- Job: holds the stator and one rotor bearing of a wearable joint drive, and takes heat from the windings.
- Datum: motor axis; z from gear to cap, y toward the cables.
- Gear housing: meets at z = 36. Shared outline 100 mm wide, y −50 to 54, corners R20. The gear's 85 mm ring stands up to z = 39 as a pilot; screw heads on its 79 mm circle reach z = 42. An O-ring seals on the face between 88 and 94 mm diameter.
- Gear input: turns within 38 mm diameter, up to z = 43.
- Bearing: outside 24 mm, z 45 to 50, seated from the cap side.
- Stator: 89.9 mm, z 52 to 62, bonded. End windings 59 to 83 mm in diameter, z 48 to 66.
- End shield: meets at z = 74, with a 90 mm pilot down to 67.5.
- M4 screws at x, y = ±39 from both neighbours.
- Two 25 mm square cable sockets on the face y = 54, at x = ±16, z = 60; four screws each on a 28 mm circle.
- 1.1 Nm reaction; light rain; 400 a year.

The stator bore and bearing seat set the motor's air gap, so both are milled in one set-up from the cap side. I use 6061 plate: it conducts the winding's heat well, and 1.1 Nm asks little of its strength. A casting die would hardly pay at 400 a year, and these bores would still need machining.

The 90 mm bore stops at z = 52, where a 1.5 mm ledge carries the stator. Below it, a 3 mm floor separates motor and gear. A 30 mm boss holds the bearing seat, with a 21 mm opening under it that leaves a lip for the outer ring.

The bore leaves 5 mm of wall at the sides. Toward the sockets a rounded bay, 64 mm wide, gives the leads room and leaves 5 mm for the M3 threads. Each port is a 14 mm hole.

Six blind holes of 10 mm lighten the solid corners. They keep about 1.9 mm to the stator bore.

Bare metal at the joint with the end shield would let rain creep in to the windings. The blind holes leave only 2 mm of the face at z = 74 outside and, beside the stator bore's 0.5 mm chamfer, about 1.4 mm inside, too little for an O-ring. So this whole face, round the screw holes too, gets a thin film of neutral-cure silicone flange sealant, and the shield is screwed down while it is wet. Whenever the shield has been off, both faces are cleaned and the film is renewed.

The part in build123d (millimetres):

```python
"""Motor housing."""

from collections import namedtuple
from math import cos, radians, sin, tan
from build123d import *

DRUM_W, DRUM_TOP, DRUM_R = 100, 54, 20
MOTOR_Z = 36
SHIELD_Z = 74  # this face gets a film of silicone flange sealant at assembly
LEAD_IN = 0.5
SPLINE_D = 85
BALL_D = 24
BALL_W = 5
BALL_Z = (45, 65)
BALL_SHOULDER_D = 21
BALL_BOSS_D = 30
BALL_SEAT_D = BALL_D - 0.01
MOTOR_FLOOR = (43.5, 46.5)
STATOR_D = 90
STATOR_Z = (52, 62)
CORNER_SCREW = 39
PORT_X = 16
PORT_Z = 60
PORT_WALL = 5
PORT_D = 14
BAY = (64, 26)
PORT_PCD = 28
CORE_D = 10
PITCH = {3: 0.5, 4: 0.7, 5: 0.8, 6: 1, 8: 1.25}
DRILL_POINT = 140
UP = (0, 0, 1)
DOWN = (0, 0, -1)
PLUS_Y = (0, 1, 0)
Holes = namedtuple("Holes", "kind d at depth up blind step sink", defaults=(UP, False, None, 0))


def polar(r, angle):
    return r * cos(radians(angle)), r * sin(radians(angle))


def circle_of(pcd, angles, z):
    """Points on a bolt circle: a number of them, or at the given angles."""
    angles = [360 * k / angles for k in range(angles)] if isinstance(angles, int) else angles
    return [(*polar(pcd / 2, a), z) for a in angles]


def grid_of(x, y, z, about=(0, 0)):
    return [(about[0] + i * x, about[1] + j * y, z) for i in (-1, 1) for j in (-1, 1)]


PORT_SCREWS = [(x + dx, DRUM_TOP, PORT_Z + dz) for x in (-PORT_X, PORT_X) for dx, dz, _ in circle_of(PORT_PCD, range(45, 360, 90), 0)]
HOUSING_CORES = [(way * x, y, SHIELD_Z) for way in (-1, 1) for x, y in ((43, 29), (43, -29), (29, -43))]  # they lighten the corners
MOTOR_HOUSING_HOLES = [Holes("bore", STATOR_D, [(0, 0, SHIELD_Z)], SHIELD_Z - STATOR_Z[0], blind=True), Holes("bore", BALL_SEAT_D, [(0, 0, BALL_Z[0] + BALL_W)], BALL_W, blind=True),
                       Holes("bore", SPLINE_D, [(0, 0, MOTOR_Z)], MOTOR_FLOOR[0] - MOTOR_Z, DOWN, True),
                       Holes("tap", 4, grid_of(CORNER_SCREW, CORNER_SCREW, SHIELD_Z), 11.5, blind=True), Holes("tap", 4, grid_of(CORNER_SCREW, CORNER_SCREW, MOTOR_Z), 11.5, DOWN, True),
                       Holes("drill", CORE_D, HOUSING_CORES, 33, blind=True), Holes("drill", PORT_D, [(x, DRUM_TOP, PORT_Z) for x in (-PORT_X, PORT_X)], PORT_WALL, PLUS_Y), Holes("tap", 3, PORT_SCREWS, PORT_WALL, PLUS_Y)]


def pilot_of(h):
    """Diameter and full depth of the drilled hole under a tapped, reamed or plain one."""
    if h.kind == "tap":
        return h.d - PITCH[h.d], h.depth + 2 * PITCH[h.d]
    return (round(h.d - 0.2, 1), h.depth + 0.8) if h.kind == "ream" else (h.d, h.depth)


def half_section(points):
    with BuildSketch(Plane.XZ) as section:
        with BuildLine():
            Polyline(*points, close=True)
        make_face()
    return section.sketch


def cut_holes(holes):
    for h in holes:
        r, (step_d, top) = h.d / 2, h.step or (0, 0)
        mouth = h.sink / 2 or r + {"bore": LEAD_IN, "ream": 0.3}.get(h.kind, 0)
        points = [(0, 0), *([(step_d / 2, 0), (step_d / 2, -top)] if h.step else []), (mouth, -top), *([(r, r - mouth - top)] if mouth > r else []), (r, -h.depth)]
        if h.blind and h.kind != "bore":
            d, depth = pilot_of(h)
            points += [(d / 2, -h.depth), (d / 2, -depth)] * (h.kind != "drill") + [(0, -depth - d / 2 / tan(radians(DRILL_POINT / 2)))]
        else:
            points += [(0, -h.depth)]
        tool = Solid.revolve(half_section(points).face(), 360, Axis.Z)
        with Locations(*[Plane(p, z_dir=h.up) for p in h.at]):
            add(tool, mode=Mode.SUBTRACT)


def disc(d, z0, z1, mode=Mode.ADD):
    with Locations((0, 0, (z0 + z1) / 2)):
        Cylinder(d / 2, z1 - z0, mode=mode)


def drum_outline(z):
    with BuildSketch(Plane.XY.offset(z)) as outline:
        with Locations((0, (DRUM_TOP - DRUM_W / 2) / 2)):
            RectangleRounded(DRUM_W, DRUM_TOP + DRUM_W / 2, DRUM_R)
    return outline.sketch


with BuildPart() as housing:
    extrude(drum_outline(MOTOR_Z), SHIELD_Z - MOTOR_Z)
    with BuildSketch(Plane.XY.offset(MOTOR_FLOOR[1])):
        Circle(STATOR_D / 2 - 1.5)
        with Locations((0, DRUM_TOP - PORT_WALL)):  # the wiring bay under the ports
            RectangleRounded(*BAY, 5, align=(Align.CENTER, Align.MAX))
        Circle(BALL_BOSS_D / 2, mode=Mode.SUBTRACT)
    extrude(amount=SHIELD_Z - MOTOR_FLOOR[1], mode=Mode.SUBTRACT)
    with BuildSketch(Plane.XY.offset(BALL_Z[0] + BALL_W)):
        Circle(BALL_BOSS_D)
    extrude(amount=SHIELD_Z, mode=Mode.SUBTRACT)
    disc(BALL_SHOULDER_D, MOTOR_Z, SHIELD_Z, Mode.SUBTRACT)
    cut_holes(MOTOR_HOUSING_HOLES)

result = housing.part
```
